This is the right half of the cover over a demolition robot's rear deck. Sizes in mm: x to the right of the centre plane, y rearward from the turret's axis, z from the ground.

It stands on the deck's rim at z 540, which runs at x 382 to a 45 radius corner, with its rear edge near y 667. It starts at y -26. M8 screws hold it at the rim, at y -2 and 428, z 556, and on a post at x 120, y 579, z 734. Their collars have 10.5 necks.

The turret turns above it, 390 in radius, its underside at z 660. A cabinet reaches z 712 from y 449 to 647. The slewing ring, 470 across, stays open. A cable post (65 across, x 0, y 546) and a stop button (x 78, y 488) come up through the top. A cooler grille, 266 × 226, is centred at x 0, z 590.

It must come off to the right, turret in place. Sun, rain, grit; 150 a year.

At 150 a year a vacuum-forming tool suits a shell this large. The wall is PC-ABS, drawn 4 mm thick, which takes knocks and paint. Forming stretches the sheet to about 1.7 times its area, so a 4 mm sheet would end at 2.4 mm on average. It must start at about 7 mm. The tool is hollow and shapes the outside, so a roof that stays thicker takes nothing from the 5 mm under the turret. The wall still comes out uneven: where a screw seat is under 4 mm, a disc of the same plastic is bonded on inside. The router then faces the three seats from inside to 4 mm for their collars. The walls lean in by 3° so that it leaves the tool, and the shoulder is rounded at 22 mm.

The roof has two levels. Its front part lies at z 655, 5 mm under the turret. Beyond the turret's sweep it steps up to 742, over the cabinet. That low front lets the half slide out sideways without moving the turret.

A router cuts the openings after forming: a 330 mm radius round the axis for the ring, half of a 196 × 116 mm window for post and button, and half of a 270 mm wide window for the grille. The inner edge stops 1 mm short of the centre plane, so the two halves do not rub.

The three screw holes are 12 mm. On their 10.5 mm collars the plastic can grow in the sun. A shallow raised panel on the flank is formed with the rest.

The model, in CadQuery:

```python
"""Right rear hood. Here x runs to the machine's left, so this half lies at negative x; y runs rearward from the turret's axis and z up from the ground."""

import math
import cadquery as cq

RIM_Z = 540
DECK_TOP = 655
HOOD_TOP = 742
NOSE_Y, SEAM_Y, NOSE_R, COVER_T, DRAFT, WELL_D = -586, -30, 390, 4, 3, 660
DECK_LUGS = [(381, -2), (380, 428)]
DECK_SCREW_Z = 556
COVER_HOLE = 12
COVER_PLAY = 0.6
SHELF_Z = 716
SHELF_T = 8
HOOD_DOOR = (270, 705)
HOOD_PANEL_Y, HOOD_PANEL = 505, [(20, 1.6, 204), (164, 4.3, 188), (177, 10.2, 186)]  # a raised panel on each side; from its foot up: height over the rim, depth behind it, length
SEAM, HOOD_NOTCH, HOOD_POST_AT, HOOD_POST = 2, (196, 468, 584), (-120, 579), (16, 8, 10)  # hood and turret cover come off in halves, to the sides


def polar(r, angle):
    """The point at a distance r from the origin, in a direction given in degrees."""
    return complex(r * math.cos(math.radians(angle)), r * math.sin(math.radians(angle)))


def oval(*arcs, inset=0):
    """A plan of tangent arcs, symmetric about y. arcs: the y of the nose, then (radius, angle turned) along the left side; the last one closes it."""
    nose, *arcs = arcs
    p, angle = complex(0, nose + inset), 0
    points = [p]
    for radius, turn in arcs + [(None, 180 - sum(a[1] for a in arcs))]:
        r = radius - inset if radius else p.real / math.sin(math.radians(angle))
        centre = p + polar(r, angle + 90)
        points += [centre + polar(r, angle - 90 + turn * k / 2) for k in (1, 2)]
        p, angle = points[-1], angle + turn
    flank = points[2:-2]
    path = [points[0], *flank, points[-1], *[-q.conjugate() for q in reversed(flank)]]
    path = [(q.real, q.imag) for q in path]
    plan = cq.Workplane("XY", origin=(0, 0, RIM_Z)).moveTo(*path[-1])
    for middle, end in zip(path[::2], path[1::2]):
        plan = plan.threePointArc(middle, end)
    return plan.close()


def deck_plan(inset=0):
    return oval(NOSE_Y, (NOSE_R, 46), (130, 17), (650, 19), (1450, 7.5), (30000, 1.26), (45, 87.74), inset=inset)


def skin(plan, roof, shoulder, inset):
    """A drafted body over the plan, from the rim up to the roof, with a rounded shoulder."""
    body = plan.extrude(300, taper=DRAFT).intersect(roof)
    faces = body.faces().vals()
    tops = [f for f in faces if f.normalAt().z > 0.1]
    walls = [e for f in faces if f.normalAt().z <= 0.1 for e in f.Edges()]
    edges = [e for f in tops for e in f.Edges() if any(e.isSame(w) for w in walls)]
    return body.newObject(edges).fillet(shoulder - inset)


def under(outline, path, inset, floor):
    """The area from floor up to a path of corners (x, y, r) that runs toward +x, less a skin of the given thickness."""
    points = [complex(*p[:2]) for p in path]
    ways = [(b - a) / abs(b - a) for a, b in zip(points, points[1:])]
    outline = outline.moveTo(points[0].real, floor)
    for p, given, way, onward in zip(points, path, ways[:1] + ways, ways + ways[-1:]):
        bend = onward / way
        turn = math.atan2(bend.imag, bend.real)
        q = p - inset * way * (1j - math.tan(turn / 2))
        r = given[2] + math.copysign(inset, turn) if len(given) > 2 else 0
        reach = r * math.tan(abs(turn) / 2)
        start, end = q - reach * way, q + reach * onward
        outline = outline.lineTo(start.real, start.imag)
        if r:
            outline = outline.tangentArcPoint((end.real, end.imag), relative=False)
    return outline.lineTo(end.real, floor).close()


def on_rim(plan, near, z):
    """The place on the right flank of a cover's rim that is nearest to a point, X outward."""
    flank = plan.edges("<X").val()
    centre = flank.arcCenter()
    out = (cq.Vector(*near, RIM_Z) - centre).normalized()
    point = centre + out * flank.radius()
    return cq.Plane((point.x, point.y, z), (out.x, out.y, 0), (0, 0, 1))


def hood_body(inset=0):
    path = [(0, DECK_TOP), (745, DECK_TOP, 14), (780, HOOD_TOP, 45), (1200, HOOD_TOP - 12)]
    roof = under(cq.Workplane("XZ", origin=(0, -325, 0)), path, inset, 300).revolve(180, (0, 0, 0), (0, 1, 0))
    body = skin(deck_plan(inset), roof, 22, inset)
    rim = on_rim(deck_plan(inset), (-NOSE_R, HOOD_PANEL_Y), RIM_Z - inset / 5)
    sections = [
        cq.Sketch()
        .rect(40, length - 2 * inset)
        .vertices()
        .fillet(10 - inset)
        .moved(cq.Location((-20 - behind, 0, height)))
        for height, behind, length in HOOD_PANEL
    ]
    panel = cq.Workplane(rim).placeSketch(*sections).loft(ruled=True)
    return body.union(panel)


def cover_screw(rim, height):
    """Where a screw bears on a cover's drafted wall, Z outward."""
    return (
        rim.location
        * cq.Location((-height * math.tan(math.radians(DRAFT)), 0, height))
        * cq.Location((0, 0, 0), (0, 1, 0), 90 - DRAFT)
    )


DECK_SCREWS = [cover_screw(on_rim(deck_plan(), (-x, y), RIM_Z), DECK_SCREW_Z - RIM_Z) for x, y in DECK_LUGS]
HOOD_SCREW = cq.Location((*HOOD_POST_AT, SHELF_Z + SHELF_T + HOOD_POST[2] + COVER_T + COVER_PLAY))

hood = hood_body().cut(hood_body(COVER_T))
for at in DECK_SCREWS + [HOOD_SCREW]:
    hood = hood.cut(cq.Workplane(cq.Plane(at)).workplane(offset=3).circle(COVER_HOLE / 2).extrude(-12))

half = cq.Workplane("XY", origin=(-500, SEAM_Y + 4, RIM_Z - 1)).box(
    500 - SEAM / 2, 700 - (SEAM_Y + 4), HOOD_TOP + 10 - RIM_Z, centered=False
)
well = cq.Workplane("XY").circle(WELL_D / 2).extrude(1000)
top_opening = (
    cq.Workplane("XY", origin=(0, sum(HOOD_NOTCH[1:]) / 2, 0))
    .rect(HOOD_NOTCH[0], HOOD_NOTCH[2] - HOOD_NOTCH[1])
    .extrude(HOOD_TOP + 10)
    .edges("|Z")
    .fillet(12)
)
rear_opening = (
    cq.Workplane("XZ", origin=(0, 700, HOOD_DOOR[1] - 110))
    .rect(HOOD_DOOR[0], 220)
    .extrude(60)
    .edges("|Y")
    .fillet(20)
)

result = hood.intersect(half).cut(well).cut(top_opening).cut(rear_opening)
```
